This is the face of a drum-shaped indoor robot: it holds two lamps, a camera and three proximity switches, and ties floor to deck. Datum: middle of the lower edge, on the outer face.

The gap between floor and deck is 114.3 mm. The outer face runs 178 mm from corner to corner, and the walls turn 45 degrees at each end.

- Floor and deck: M3 holes at x = 0 and ±74, 3.2 mm behind the face. Floor pins, 3 mm, at x = ±62, standing 5.2 mm up. The deck has a 3.2 mm locating hole, 3 deep, at x = 12.
- Lamps at (±60, 84): spigot 25.92 mm, 3 long, M3 threads 16.5 mm to either side.
- Camera at (0, 84): spigot 29.92 mm, 3 long, threads 18 mm to either side.
- Switches: M14 barrels at height 33, x = 0 and ±60.

Dry rooms; 50 a year.

The panel needs threads in its edges and accurate openings in its face. Flat bar in 6061, 6.35 mm thick, gives both: an M3 thread in the edge keeps 1.7 mm of metal on either side. The bar is mitred at 22.5 degrees on the saw, and the mill squares its edges to 114.3 mm. Each end is 0.3 mm short of the corner, for the saw's scatter.

The lamp openings are 26 mm and the camera's 30 mm, which leaves 0.08 mm of play on the spigots, with a 0.5 mm lead-in. The spigots locate, so the screw holes can be a free 3.4 mm. The switches pass through 14.5 mm holes.

Edge threads are 9 mm deep, drilled to 12. The middle one then ends 3.3 mm above the camera's bore. Two 3.2 mm holes below drop over the floor pins, and a reamed seat in the top edge takes a pin for the deck.

The model, in build123d:

```python
"""Front panel."""

import math
from build123d import *

M3, M3_CORE, M3_FREE = 3, 2.5, 3.4
TAP_RUN = 3  # a blind hole is drilled this much deeper than its thread
LEAD_IN = 0.5
WALL_T, WALL_H = 6.35, 114.3  # 1/4 inch flat bar with both edges milled square
FRONT_X, FRONT_Y = -168, 89
REAR_X, REAR_Y = 183, 77
SIDE_Y, SIDE_FROM, SIDE_TO = 166, -91, 116
CORNERS = [(FRONT_X, FRONT_Y), (FRONT_X, -FRONT_Y), (SIDE_FROM, -SIDE_Y), (SIDE_TO, -SIDE_Y),
           (REAR_X, -REAR_Y), (REAR_X, REAR_Y), (SIDE_TO, SIDE_Y), (SIDE_FROM, SIDE_Y)]
FRONT, FRONT_LEFT, LEFT, REAR_LEFT, REAR, REAR_RIGHT, RIGHT, FRONT_RIGHT = WALLS = range(8)
SEAM = 0.3  # off each mitred end, for the saw's scatter
EDGE_TAP = 9
END_SCREW = 15  # from a panel's corner to its outer screws
SIDE_SCREWS_X = (-83, -47, -4, 38, 98, 109)
SIDE_SCREWS_BELOW_X = (-83, -47, -4, 30, 52, 109)  # in a side wall's lower edge; the front panel doesn't use them
DOWEL_D = 3
END_DOWEL = 27
DOWEL_SEAT, DOWEL_HOLE, DOWEL_DEPTH = 2.98, 3.2, 7
TOP_DOWEL = 12
TOP_DOWEL_SEAT = 9
SENSOR_HOLE = 14.5
FRONT_PITCH = 60  # of the front switches, and of lamps and camera above them
FRONT_ROW = 33
FRONT_SENSORS = [(k * FRONT_PITCH, FRONT_ROW) for k in (-1, 0, 1)]
EYE_H = 84
EYES = [(k * FRONT_PITCH, EYE_H) for k in (-1, 0, 1)]
EYE_PILOT_D = 26
EYE_SCREW_R = 16.5
EYE_SCREWS = [(-EYE_SCREW_R, 0), (EYE_SCREW_R, 0)]
CAMERA_PILOT_D, CAMERA_SCREW_R = 30, 18
CAMERA_SCREWS = [(-CAMERA_SCREW_R, 0), (CAMERA_SCREW_R, 0)]


def tapped_m3(depth):
    Hole(M3 / 2, depth)
    Hole(M3_CORE / 2, depth + TAP_RUN)


def wall_run(wall):
    return Vector(CORNERS[(wall + 1) % 8]) - Vector(CORNERS[wall % 8])


def wall_mitres(wall):
    return [wall_run(k).get_angle(wall_run(k + 1)) / 2 for k in (wall - 1, wall)]


def along_side(wall, x):
    return (x - (SIDE_FROM + SIDE_TO) / 2) * (1 if wall == LEFT else -1)


def edge_screws(wall, below=False):
    if wall in (LEFT, RIGHT):
        return [along_side(wall, x) for x in (SIDE_SCREWS_BELOW_X if below else SIDE_SCREWS_X)]
    return [k * (wall_run(wall).length / 2 - END_SCREW) for k in (-1, 0, 1)]


def edge_dowels(wall):
    """Place along the panel, height of the edge and way into it; the rear corner panel stands on either edge."""
    edges = [(0, 1), (WALL_H, -1)] if wall == REAR_LEFT else [(0, 1)]
    return [(k * (wall_run(wall).length / 2 - END_DOWEL), height, way) for height, way in edges for k in (-1, 1)]


def top_dowel(wall):
    return -TOP_DOWEL if wall == RIGHT else TOP_DOWEL


def top_dowel_seats(wall):
    """As edge_dowels, for the dowel that is pressed into the panel."""
    return [(top_dowel(wall), WALL_H, -1)] + [(-top_dowel(wall), 0, 1)] * (wall == REAR_LEFT)


LAMP_EYES, CAMERA_EYE = EYES[::2], EYES[1]
EYE_PANEL_SCREWS = [(x + dx, y + dy) for (x, y), screws in zip(EYES, (EYE_SCREWS, CAMERA_SCREWS, EYE_SCREWS)) for dx, dy in screws]


def panel_blank(wall):
    """A length of flat bar, mitred at both ends and tapped in both edges."""
    half = wall_run(wall).length / 2 - SEAM
    start, end = (WALL_T * math.tan(math.radians(a)) for a in wall_mitres(wall))
    with BuildPart() as blank:
        with BuildSketch(Plane.XZ):
            Polygon((-half, 0), (start - half, -WALL_T), (half - end, -WALL_T), (half, 0), align=None)
        extrude(amount=-WALL_H)
        for height, turn in ((0, 90), (WALL_H, -90)):
            with Locations(*[Pos(x, height, -WALL_T / 2) * Rot(turn, 0, 0) for x in edge_screws(wall, below=height == 0)]):
                tapped_m3(EDGE_TAP)
        with Locations(*[Pos(x, height, -WALL_T / 2) * Rot(90 * way, 0, 0) for x, height, way in edge_dowels(wall)]):
            CounterSinkHole(DOWEL_HOLE / 2, DOWEL_D / 2 + LEAD_IN, DOWEL_DEPTH, 90)
        with Locations(*[Pos(x, height, -WALL_T / 2) * Rot(90 * way, 0, 0) for x, height, way in top_dowel_seats(wall)]):  # reamed
            CounterSinkHole(DOWEL_SEAT / 2, DOWEL_D / 2 + 0.3, TOP_DOWEL_SEAT, 90)
    return blank.part


with BuildPart() as panel:
    add(panel_blank(FRONT))
    with Locations(*FRONT_SENSORS):
        Hole(SENSOR_HOLE / 2)
    for places, d in ((LAMP_EYES, EYE_PILOT_D), ([CAMERA_EYE], CAMERA_PILOT_D)):
        with Locations(*places):
            CounterSinkHole(d / 2, d / 2 + LEAD_IN, counter_sink_angle=90)
    with Locations(*EYE_PANEL_SCREWS):
        Hole(M3_FREE / 2)

result = panel.part
```
